- Holds the last lens of a zoom microscope. It is set along the axis once, at the factory, so that focus holds through the zoom, then locked.
- Datum: the lower end of the threaded bore in the tube around it.
- Tube: M20 x 0.5 from 0 to 9 mm, then a plain 22 mm bore to 21 mm. It is open above, where the tool comes in.
- Lens: 16 mm across, 4 mm edge. Its lower edge sits at 7.05 mm in mid-setting and must move 2.5 mm either way.
- Clear opening below the lens: 14 mm or more.
- No load beyond its own weight. Stray light must be kept down.
- 3,000 a year.

A fine thread sets the position: one turn moves the lens 0.5 mm, so the range is five turns each way. A thread alone centres poorly, so a plain pilot 21.95 mm across and 4 mm long runs in the 22 mm bore above it.

The threaded part is 9 mm long with its relief. In mid-setting the pilot's shoulder stands 2.5 mm above the tube's thread, which gives the downward travel. At the top setting 4 mm of thread is still engaged.

The lens drops in from above to a shoulder 4.55 mm from the lower end, in a 16.06 mm seat with room for cement. The opening below is 14.5 mm.

A slot 2 mm wide and 1 mm deep across the top takes a spanner. The cell is turned from 6061 aluminium and anodised black. Its thinnest wall, at the thread relief, is 1.6 mm.

The part in CadQuery (millimetres):

```python
"""Rear cell, upright, from its own lower end: in mid-setting this is 2.5 mm above the lower end of the tube's thread."""

import cadquery as cq

PLAY = 0.05
EDGE = 0.3
CEMENT = 0.06  # a seat is this much wider than its glass

M20F = (20, 0.5)  # diameter, pitch
REAR = (16, -24, 2.2)  # diameter, focal length, centre thickness
REAR_SEAT = 4.55
REAR_STUD = 9
REAR_PILOT = 22
SPANNER_SLOT = (2, 1)

height = REAR_STUD + 4

# the male thread points down, relieved at its shoulder
thread_d, pitch = M20F
relief = max(1, round(1.3 * pitch, 1))
relief_r = round(thread_d - 1.6 * pitch, 1) / 2
thread_r = thread_d / 2
thread_edge = 0.7 * pitch
thread_top = REAR_STUD - relief

pilot_r = (REAR_PILOT - PLAY) / 2
bore_r = 14.5 / 2
seat_r = (REAR[0] + CEMENT) / 2

# The corners (r, z) of the outside, then of the bore, with the edges broken.
outside = [
    (thread_r - thread_edge, 0),
    (thread_r, thread_edge),
    (thread_r, thread_top - thread_edge),
    (thread_r - thread_edge, thread_top),
    (relief_r, thread_top),
    (relief_r, REAR_STUD),
    (pilot_r - EDGE, REAR_STUD),
    (pilot_r, REAR_STUD + EDGE),
    (pilot_r, height - EDGE),
    (pilot_r - EDGE, height),
]
bore = [
    (bore_r + EDGE, 0),
    (bore_r, EDGE),
    (bore_r, REAR_SEAT - EDGE),
    (bore_r + EDGE, REAR_SEAT),
    (seat_r, REAR_SEAT),
    (seat_r, height - EDGE),
    (seat_r + EDGE, height),
]

cell = (
    cq.Workplane("XZ")
    .polyline(outside + bore[::-1])
    .close()
    .revolve(360, (0, 0, 0), (0, 1, 0))
)

slot_width, slot_depth = SPANNER_SLOT
slot = (
    cq.Workplane("XY", origin=(0, 0, height))
    .rect(2 * REAR_PILOT, slot_width)
    .extrude(-slot_depth)
)

result = cell.cut(slot)
```
